- Carries the lower ends of the two actuators that raise a glazing machine's boom.
- Datum: the machine's middle plane.
- Support: two upright steel chassis plates, 10 mm thick, with inner faces 45 mm to each side and holes of 40.3 mm in line.
- Actuators: one on each side, with an eye 30 mm wide and 25.1 mm in bore, centred 94 mm from the datum. Both must swing about the same axis, through some 13 degrees.
- Batteries: one outside each actuator, with its inner side 133 mm from the datum. It can be lifted out.
- Load: up to 17 kN from each actuator, square to the axis.
- An actuator must come off for repair with ordinary tools, without cutting or pressing.
- Outdoor machine; road dirt reaches it. 120 needed yearly.

Two separate stubs would each hang from one 10 mm plate and would have to be lined up. One bar through both plates gives a common axis and braces the plates, so I turn it in one piece from S355 and weld it in.

The middle is 40 mm thick. At a plate's outer face each actuator pulls 39 mm out: 17 kN x 39 mm = 663 Nm, or 106 MPa. The ends step down to 25 mm for the eyes. At that step the lever is 15.2 mm and the stress 168 MPa, about half of yield.

The shoulders lie 78.8 mm from the middle and the ends at 109.3. Each seat is thus 30.5 mm long for a 30 mm eye, and a washer screwed to the end face doesn't pinch it. An M8 thread, 18 mm deep, takes that screw. Before a repair, prop the boom, since it rests on these actuators at every angle. With the battery beside the actuator out, undo the screw, and the actuator's eye slides off.

The model, in FreeCAD:

```python
"""Trunnion."""

import FreeCAD as App
import Part
from FreeCAD import Vector

Z = Vector(0, 0, 1)
SIDES = (-1, 1)  # left, right
PITCH = {8: 1.25}
LIFT_Y = 94
TRUNNION = (40, 25)
EYE_W = 30


def drill(diameter, depth, point, way, tip=False):
    """A hole from the point along `way`; with `tip` it ends in the drill's point."""
    r = diameter / 2
    tool = Part.makeCylinder(r, depth, point, way)
    if tip:
        tool = tool.fuse(Part.makeCone(r, 0, 0.6 * r, point + way * depth, way))
    return tool


def tapped(size, depth, point, way):
    """A blind thread, drilled three pitches deeper."""
    return [
        drill(size, depth, point, way),
        drill(core(size), depth + 3 * PITCH[size], point, way, tip=True),
    ]


def core(size):
    return round((size - PITCH[size]) * 20) / 20


def turned(diameter, half_length, lead=1):
    """A cylinder about z, centred on the origin, with a lead-in at both ends."""
    shaft = Part.makeCylinder(diameter / 2, 2 * half_length, Z * -half_length)
    rims = [e for e in shaft.Edges if isinstance(e.Curve, Part.Circle)]
    return shaft.makeChamfer(lead, rims)


shoulder, end = LIFT_Y - EYE_W / 2 - 0.2, LIFT_Y + EYE_W / 2 + 0.3
part = turned(TRUNNION[0], shoulder).fuse(turned(TRUNNION[1], end)).removeSplitter()
for s in SIDES:
    for tool in tapped(8, 18, Z * (s * end), Z * -s):
        part = part.cut(tool)

result = part.removeSplitter()
Part.show(result)
```
